We need the half shell of a spacecraft's fuel tank. Two of them, rim to rim on a flat titanium ring, hold hydrazine and gas at 22 bar and must enclose at least 300 litres together.

Take the ring's face as z = 0 and the tank's axis as centre. The ring is flat from radius 355 to 485 mm. At the pole sits a titanium port fitting with a 59.8 mm spigot and a flat 72 mm collar outside; its inner face lies 417.6 mm from the ring. The tank drops through an 856 mm opening in a floor.

Joints must stay tight for years in vacuum. We need two a year.

300 litres in two halves needs an inside radius of at least 415 mm, and the floor opening allows 428 mm outside. I take 420 mm inside.

Grade 2 titanium suits hydrazine, welds to the ring and fitting, and can be spun. For two pieces, spinning over one mandrel beats press tools. With a 3.04 mm wall the stress is 2.2 × 421.5 / (2 × 3.04) = 152 MPa, against a yield of 275 MPa.

The last 5 mm at the rim run straight, to meet the ring squarely. That band stays short because a long cylinder would see twice the stress, 305 MPa.

At the pole a 60 mm hole takes the spigot, and the sheet is flat out to radius 45 mm so that the collar seats. This flat is the weak spot: the 9 mm outside the collar bend as well as stretch, so the tank needs a proof test.

The model, in FreeCAD:

```python
"""Tank dome."""

import math
import FreeCAD as App
import Part
from FreeCAD import Vector

SHEET = 3.04
TANK_R = 420
TANK_PORT = 60
TANK_STATIONS = 24


def turned(section):
    points = [Vector(r, 0, z) for r, z in section]
    face = Part.Face(Part.makePolygon([*points, points[0]]))
    return face.revolve(Vector(0, 0, 0), Vector(0, 0, 1), 360)


def beside(points, distance):
    """The line that runs this far to the right of a broken line."""
    normals = [Vector(b[1] - a[1], a[0] - b[0], 0).normalize() for a, b in zip(points, points[1:])]
    shifts = [(a + b) * (distance / (1 + a.dot(b))) for a, b in zip(normals[:1] + normals, normals + normals[-1:])]
    return [(p[0] + s.x, p[1] + s.y) for p, s in zip(points, shifts)]


def spun(mandrel, thickness):
    return turned([*mandrel, *beside(mandrel, thickness)[::-1]])


def dome_line(radius, port):
    """A half ball from its port to its rim, by the mandrel's stations."""
    first = math.asin(port / radius)
    turns = [first + (math.pi / 2 - first) * k / TANK_STATIONS for k in range(TANK_STATIONS + 1)]
    return [(radius * math.sin(a), -radius * math.cos(a)) for a in turns]


DOME = dome_line(TANK_R, TANK_PORT * 0.75)
DOME = [(TANK_PORT / 2, DOME[0][1]), *DOME[:-1], (TANK_R, -5), (TANK_R, 0)]

result = spun(DOME, SHEET)
Part.show(result)
```
